- Job: the smooth half of a pair of small rollers that shape half-round wire, outside the frame of a jeweller's hand mill. The other half has the grooves, in a band 24.5 mm wide.
- The two axes are 43 mm apart when the rollers touch, and both turn at one speed.
- It sits on a stub of 18.97 mm that starts at a shoulder and is 24.8 mm long. The neck behind the shoulder is 21.94 mm across, and the frame's face lies 2.5 mm behind it.
- A 6 × 6 key, 16 mm long from the stub's end, drives it. A 22 × 2 mm washer with an M6 screw holds it.
- Load: 6 kN on a wire 4.5 mm wide.
- Users take it off and may put it back either way round.
- The wire's flat side must come out bright.
- 2,000 a year.

Equal speed and touching faces make the diameter 43 mm. A width of 27 mm covers the 24.5 mm band of grooves with a little to spare at each side.

The outer face has a recess 26 mm across and 2 mm deep. The washer lies flush in it, and its seat is 25 mm from the shoulder, 0.2 mm beyond the stub's end, so the screw clamps the roller and not the stub. If the roller is turned round, the neck enters the recess and the roller moves 2 mm inward. It still clears the frame by 0.5 mm, but the outermost groove is then fully covered only if the grooved roller is turned round too.

Wire would mark a soft face, so the roller is 100Cr6, turned, broached, hardened, ground and polished. The keyway runs right through for the broach, with 0.5 mm corner radii against cracking in the quench. Above it at least 8.5 mm of steel remains.

CAD program (CadQuery, mm):

```python
"""Plain roller. z = 0 is its outer face, with the washer's recess; the stub's shoulder is at z = 27."""

import cadquery as cq

EDGE = 0.5  # chamfer on turned ends
ROLL_D = 43
STUB_D = 19
ROLLER_W = 27
ROLLER_SINK_D, ROLLER_SINK = 26, 2  # takes the end washer
SINK_R = 0.6
KEY = 6
KEY_RISE = 2.8
KEYWAY_R = 0.5

roll_r, stub_r, sink_r = ROLL_D / 2, STUB_D / 2, ROLLER_SINK_D / 2

# Half section of the turned piece
roller = (
    cq.Workplane("XZ")
    .moveTo(sink_r, 0)
    .lineTo(roll_r - EDGE, 0)
    .lineTo(roll_r, EDGE)
    .lineTo(roll_r, ROLLER_W - EDGE)
    .lineTo(roll_r - EDGE, ROLLER_W)
    .lineTo(stub_r + EDGE, ROLLER_W)
    .lineTo(stub_r, ROLLER_W - EDGE)
    .lineTo(stub_r, ROLLER_SINK + EDGE)
    .lineTo(stub_r + EDGE, ROLLER_SINK)
    .lineTo(sink_r - SINK_R, ROLLER_SINK)
    .tangentArcPoint((sink_r, ROLLER_SINK - SINK_R), relative=False)
    .close()
    .revolve(360, (0, 0, 0), (0, 1, 0))
)

hub_keyway = (
    cq.Workplane("XY")
    .box(stub_r + KEY_RISE, KEY, ROLLER_W, centered=(False, True, False))
    .edges("|Z")
    .fillet(KEYWAY_R)
)

result = roller.cut(hub_keyway)
```
